Belts run along both flat sides of a robot's forearm and must be covered. z runs along the forearm, with the wrist axis at z = 400; the flat sides lie at x = ±41 and have the same holes.
- Threads: M3 at y = ±45, z = 208, and at y = ±39, z = 330 and 400.
- Rear: the casting's flange, about 120 × 110 mm, ends at z = 198 and stands out beyond the flat sides. On its front are M5 screw heads, two on each side at x = ±48.5, y = ±20, which reach z = 204.
- Pulleys 26 mm across turn at z = 400, up to 14.7 mm above the flat, and at z = 289 on one side or 236.5 on the other, up to 13.9 mm.
- On one side a round flange, 79 mm across and 4 mm high, lies about the wrist axis. It has a 14 mm notch round each of the two threads at z = 400.
- A tool plate swings round the wrist axis at 80 mm; stay within 70 mm of that axis at the front.
- Fitters remove the covers to tension belts. Hoses are tied to the outside. Dry, white, visible.
- 1,600 a year, two on each arm.

Both sides have the same holes, so I make one shape that is symmetrical about y = 0 and turn it round for the other side. One mould then makes all 1,600. White ABS with a 2.5 mm wall is tough enough for tied hoses and needs no paint.

- Over the wrist pulley the cover is 18 mm high outside and 15.5 mm inside. That leaves 0.8 mm over the pulley: tight, but it keeps the wrist slim. Towards the motors it swells to 26 mm.
- The front is a half round of 45 mm about the wrist axis, inside the 70 mm allowed.
- The rear is open and stops 0.5 mm short of the flange, which closes it. A wall there would double the flange and run into its screw heads.
- The long sides fall away by 1.2°, so the piece leaves the mould along x.
- Six M3 screws sit in side-opening wells and press a 2.5 mm floor on to the casting.

The model, in build123d:

```python
"""Forearm cover."""

import functools
import math
from collections import namedtuple
from build123d import *

FOREARM = 400
DRAFT = 1.2
COVER_WALL = 2.5
SLOPE = math.tan(math.radians(DRAFT))
BEVELLED = 0.3
EXTENSION_FRONT = 190
FOREARM_FACE = 41
FOREARM_FLANGE = EXTENSION_FRONT + 8
J5_R = 45
FOREARM_ROWS = ((EXTENSION_FRONT, 59, -55, 55, 23, 28, 23, 28), (230, 64, -55, 55, 28, 28, 28, 28), (280, 67, -54, 54, 30, 28, 30, 28),
                (335, 61, -48, 48, 23, 18, 23, 18), (375, 59, -J5_R, J5_R, 20, 12, 20, 12), (FOREARM, 59, -J5_R, J5_R, 20, 12, 20, 12))
PITCH = {3: 0.5, 4: 0.7, 5: 0.8, 6: 1, 8: 1.25, 10: 1.5, 12: 1.75, 16: 1.5}  # M16 is a fine thread
CLEAR = {3: 3.4, 4: 4.5, 5: 5.5, 6: 6.6, 8: 8.4, 10: 10.5, 12: 13.5}
HEAD = {3: 5.5, 4: 7, 5: 8.5, 6: 10, 8: 13, 10: 16, 12: 18}  # ISO 4762


def side(x, y=0, z=0, way=None, along=(0, 1, 0)):
    """A face square to the x axis at x, which looks outward unless told otherwise."""
    return Plane((x, y, z), along, (way or math.copysign(1, x), 0, 0))


FOREARM_COVER_SCREWS = ((45, 208, 0), (-45, 208, 180), (39, 330, 0), (-39, 330, 180), (39, FOREARM, 0), (-39, FOREARM, 180))


def section(row, full, slope):
    """The outline of one row: flat sides, eased corners, and a front and back that fall away from x = 0 by the draft."""
    z, w, y0, y1, ax, ay, bx, by = row
    edges = []
    for s in (1, -1):
        ends = []
        for y, cx, cy, way in ((y0, ax, ay, -1), (y1, bx, by, 1)):
            ridge, tip = Vector(0, y, z), Vector(s * w, y - way * slope * w, z)
            a, b = ridge + (tip - ridge) * (1 - cx / w), Vector(s * w, y - way * cy, z)
            edges += [Edge.make_line(ridge, a), Edge.make_bezier(a, a + (tip - a) * full, b + (tip - b) * full, b)]
            ends.append(b)
        edges.append(Edge.make_line(*ends))
    return Wire([edges[k] for k in (0, 1, 4, 3, 2, 7, 8, 9, 6, 5)])


def inset(row, wall, z=None):
    at, w, y0, y1, *eased = row
    return (at if z is None else z, w - wall, y0 + wall, y1 - wall, *(max(c - wall * (1 if c > 40 else 0.6), 3) for c in eased))


def row_at(rows, z):
    """The row at z, on curves that pass through the given rows without overshooting, and run on straight beyond them."""
    z_in = min(max(z, rows[0][0]), rows[-1][0])
    rates = [[(v - u) / (b[0] - a[0]) for u, v in zip(a, b)] for a, b in zip(rows, rows[1:])]
    slopes = [rates[0], *([2 * p * q / (p + q) if p * q > 0 else 0 for p, q in zip(a, b)] for a, b in zip(rates, rates[1:])), rates[-1]]
    k = max(i for i in range(len(rows) - 1) if rows[i][0] <= z_in)
    h = rows[k + 1][0] - rows[k][0]
    t = (z_in - rows[k][0]) / h
    row = [(1 + 2 * t) * (1 - t) ** 2 * a + t * (1 - t) ** 2 * h * p + t * t * (3 - 2 * t) * b + t * t * (t - 1) * h * q
           for a, b, p, q in zip(rows[k], rows[k + 1], slopes[k], slopes[k + 1])]
    return tuple(v + rate * (z - z_in) for v, rate in zip(row, slopes[-(z > z_in)]))


def flow(rows, wall=0, start=None, end=None, full=BEVELLED, steps=12):
    """A smooth body through the rows, or with a wall the room inside it."""
    start, end = rows[0][0] if start is None else start, rows[-1][0] if end is None else end
    return Solid.make_loft([section(inset(row_at(rows, start + (end - start) * k / steps), wall), full, SLOPE) for k in range(steps + 1)])


def turned(profile, on=Plane.XY):
    """A body of revolution about a plane's normal, through points (diameter, z)."""
    with BuildPart() as body:
        with BuildSketch(Plane.XZ):
            with BuildLine():
                Polyline([(d / 2, z) for d, z in profile], close=True)
            make_face()
        revolve(axis=Axis.Z)
    return body.part.moved(on.location)


def block(x0, x1, y0, y1, z0, z1):
    return Solid.make_box(abs(x1 - x0), abs(y1 - y0), abs(z1 - z0), Plane((min(x0, x1), min(y0, y1), min(z0, z1))))


def pad(on, long, wide, r, high, draft=DRAFT):
    """A drafted pad with round corners that stands on a plane."""
    with BuildPart() as body:
        with BuildSketch():
            RectangleRounded(long, wide, r)
        extrude(amount=high, taper=draft)
    return body.part.moved(on.location)


@functools.cache
def forearm_skin(wall=0, start=None):
    """Forearm and both its covers as one body, round about the wrist axis, J5."""
    trunk = flow(FOREARM_ROWS, wall, start, steps=16)
    end = Face(section(inset(FOREARM_ROWS[-1], wall), BEVELLED, SLOPE)) & block(-80, 80, 0, 80, 0, 500)
    with BuildPart() as body:
        add(trunk)
        revolve(end.faces(), Axis((0, 0, FOREARM), (1, 0, 0)), 180)
    return body.part


Bore = namedtuple("Bore", "kind face d depth spots", defaults=(((0, 0),),))
LEAD_IN = 0.5


def tap_drill(d):
    return round(d - PITCH[d], 2)


def pilot_hole(kind, d, depth):
    """Diameter and depth of what is drilled ahead of a reamer or a tap."""
    return (round(d - 0.2, 2), depth + 1) if kind == "ream" else (tap_drill(d), depth + 2 * PITCH[d])


@functools.cache
def hole_shape(kind, d, depth):
    if kind in ("tap", "ream"):
        core, deep = pilot_hole(kind, d, depth)
        return turned([(0, 0), (d, 0), (d, -depth), (core, -depth), (core, -deep), (0, -deep - core / 2 * math.tan(math.radians(20)))])
    mouth = [(d + 2 * LEAD_IN, 0), (d, -LEAD_IN)] if kind == "seat" else [(d, 0)]
    return turned([(0, 0), *mouth, (d, -depth), (0, -depth)])


def cut(holes):
    """Takes the holes out of the piece that is being built."""
    add([hole_shape(h.kind, h.d, h.depth).moved(h.face.location * Pos(spot[0], spot[1])) for h in holes for spot in h.spots], mode=Mode.SUBTRACT)


Cover = namedtuple("Cover", "outside room face")


def cover(outer, inner, face, spots, screw):
    """A shell's outside and its room, with a notch of even wall for each screw."""
    def notches(wide, start):
        return [pad(Plane(face.location * Pos(x, y, start) * Rot(0, 0, a) * Pos(15, 0)), 30 + wide, wide, wide / 2 - 0.1, 50, -1.5) for x, y, a in spots]

    with BuildPart() as outside:
        add(outer)
        add(notches(HEAD[screw] + 2, COVER_WALL), mode=Mode.SUBTRACT)
        cut([Bore("drill", face.offset(COVER_WALL), CLEAR[screw], COVER_WALL, spots)])
    with BuildPart() as room:
        add(inner)
        add(notches(HEAD[screw] + 6, -1), mode=Mode.SUBTRACT)
    return Cover(outside.part, room.part, face)


def forearm_cover():
    """Open at the rear, where it meets the forearm's flange."""
    rear = FOREARM_FLANGE + 0.5
    with BuildPart() as keep:
        with BuildSketch(Plane.XZ):
            Polygon((FOREARM_FACE, rear), (91, rear + 50 * SLOPE), (91, 500), (FOREARM_FACE, 500), align=None)
        extrude(amount=90, both=True)
    land = pad(side(FOREARM_FACE, 0, FOREARM + J5_R - 1.5), 7.2, 2, 0.1, 1)  # for the gate
    return cover((forearm_skin() & keep.part) + land, forearm_skin(COVER_WALL) & block(FOREARM_FACE, 90, -90, 90, 0, 500), side(FOREARM_FACE), FOREARM_COVER_SCREWS, 3)


c = forearm_cover()

with BuildPart() as shell:
    add(c.outside)
    add(c.room, mode=Mode.SUBTRACT)

result = shell.part
```
